Close the lower end of a drone's lift-out battery. Seen from above, with the case's centre as datum:

- **Case:** an aluminium extrusion, 234 × 110 mm with 9 mm corners. Screw ports for 4.2 mm tapping screws with 8 mm heads are at x ±110.5, y ±48.5.
- **Cell pack:** 4.9 kg, its underside level with the case's lower edge.
- **Plug:** 20 × 42 mm, reaching 24 mm down from the pack at x −24, y 4.
- **Cradle:** the battery stands on its flat floor, 10 mm below the case and 80 mm wide in y. Tabs at x ±104, 16 mm wide, run on from the floor's edges and lead the battery in. Two screw heads, 7.6 mm wide and 2.2 mm high, stand up from that floor at x −45 and x −3, y 4.

The battery is dropped in by hand many times a day, and a landing adds 3 g. The material near the cells must not feed a fire. 20,000 batteries a year.

The base is a shallow tray with several local features and a fire requirement. PC-ABS in its V0 grade is tough and self-extinguishing, and injection moulding forms everything at once.

It matches the case at 234 × 110 mm and is 10 mm high, without its feet, with 3 mm walls. The sides lean 3° and the lower edge is rounded to 4 mm, which helps the battery find its cradle.

The pack rests on two ribs, 190 mm long and 1.8 mm thick, that rise to the case's edge. With its own weight and the landing's 3 g it presses with 192 N on 684 mm², only 0.3 MPa.

Each corner is recessed so that the screw heads stay above the cradle's floor. A 23 × 45 mm opening leaves 1.5 mm round the plug. Two 3 mm deep dimples clear the cradle's screw heads, so the battery stands on its flat underside.

Outside the drone it can't: the plug ends 14 mm below the underside, and without feet a battery that is set down would stand on it. Four hollow feet, 12 × 8 mm and 16 mm high with 2 mm walls, hold the plug 2 mm above a flat surface. At x ±80, y ±46 they pass 2 mm beside the cradle's floor, and they taper by 2° to slip past its edges.

The model, in CadQuery:

```python
"""Battery base, drawn upside down: the case's edge is z = 0, the underside z = 10, the feet end at z = 26, and y is reversed."""

from math import radians, tan
import cadquery as cq

WALL = 3
BATTERY_W = 234
BATTERY_L = 110
BATTERY_R = 9
END_CAP = 10
PACK_FOAM = (190, 10, 3)
CAP_RIB_Y = 35
CASE_SCREWS = [(x * (BATTERY_W / 2 - 6.5), y * (BATTERY_L / 2 - 6.5)) for x in (1, -1) for y in (1, -1)]
SOCKET_X, SOCKET_Y, SOCKET_SCREW = -24, 4, 21  # from the battery's middle
FOOT, FOOT_X, FOOT_Y, FOOT_WALL = (12, 8, 16), 80, 46, 2  # the feet pass beside the cradle's floor


def slope(angle):
    return tan(radians(angle))


def oblong(w, l, r):
    sketch = cq.Sketch().rect(w, l)
    return sketch.vertices().fillet(r).reset() if r else sketch


def slab(w, l, r, z0, z1, draft):
    """A block with round corners, w x l at z0, that narrows toward z1 by its draft."""
    less = (z1 - z0) * slope(draft)
    start = oblong(w, l, r)
    end = oblong(w - 2 * less, l - 2 * less, r and r - less)
    return (
        cq.Workplane("XY", origin=(0, 0, z0))
        .placeSketch(start, end.moved(cq.Location(cq.Vector(0, 0, z1 - z0))))
        .loft(ruled=True)
    )


SOCKET = (26, 48)


def end_cap_body(inset, dimples=()):
    body = (
        slab(BATTERY_W - 2 * inset, BATTERY_L - 2 * inset, BATTERY_R - inset, 0, END_CAP - inset, 3)
        .faces(">Z")
        .edges()
        .fillet(4 - inset)
    )
    corners = [(x + (10 if x > 0 else -10), y + (10 if y > 0 else -10)) for x, y in CASE_SCREWS]
    pocket = slab(30 + 2 * inset, 30 + 2 * inset, 5 + inset, WALL - inset, END_CAP + 1, -3)
    body = body.cut(cq.Workplane("XY").pushPoints(corners).eachpoint(pocket))
    if dimples:
        r, depth = 5 + inset, 4 + inset
        dimple = cq.Solid.makeCone(r, r + depth * slope(3), depth, cq.Vector(0, 0, END_CAP + 1 - depth))
        body = body.cut(cq.Workplane("XY").pushPoints(dimples).eachpoint(dimple))
    return body


def end_cap(dimples=()):
    """The tray with its screw holes, its rim on z = 0; the ribs hold the cell pack."""
    screws = cq.Workplane("XY").pushPoints(CASE_SCREWS).circle(4.6 / 2).extrude(WALL)
    rib = slab(PACK_FOAM[0], 1.8, 0, 0, END_CAP - 2, -1)
    ribs = cq.Workplane("XY").pushPoints([(0, -CAP_RIB_Y), (0, CAP_RIB_Y)]).eachpoint(rib)
    return end_cap_body(0, dimples).cut(end_cap_body(WALL, dimples)).cut(screws).union(ribs)


BASE_DIMPLES = [(SOCKET_X + s * SOCKET_SCREW, -SOCKET_Y) for s in (1, -1)]

socket = slab(SOCKET[0] - 3, SOCKET[1] - 3, 3, 0, END_CAP + 1, 1).translate((SOCKET_X, -SOCKET_Y, 0))

# hollow feet keep a battery that is set down off its plug
foot = slab(FOOT[0], FOOT[1], 2, END_CAP - 1, END_CAP + FOOT[2], 2)
hollow = slab(FOOT[0] - 2 * FOOT_WALL, FOOT[1] - 2 * FOOT_WALL, 1, END_CAP - WALL - 1, END_CAP + FOOT[2] - FOOT_WALL, 1)
feet = cq.Workplane("XY").rarray(2 * FOOT_X, 2 * FOOT_Y, 2, 2)

result = end_cap(BASE_DIMPLES).cut(socket).union(feet.eachpoint(foot)).cut(feet.eachpoint(hollow))
```
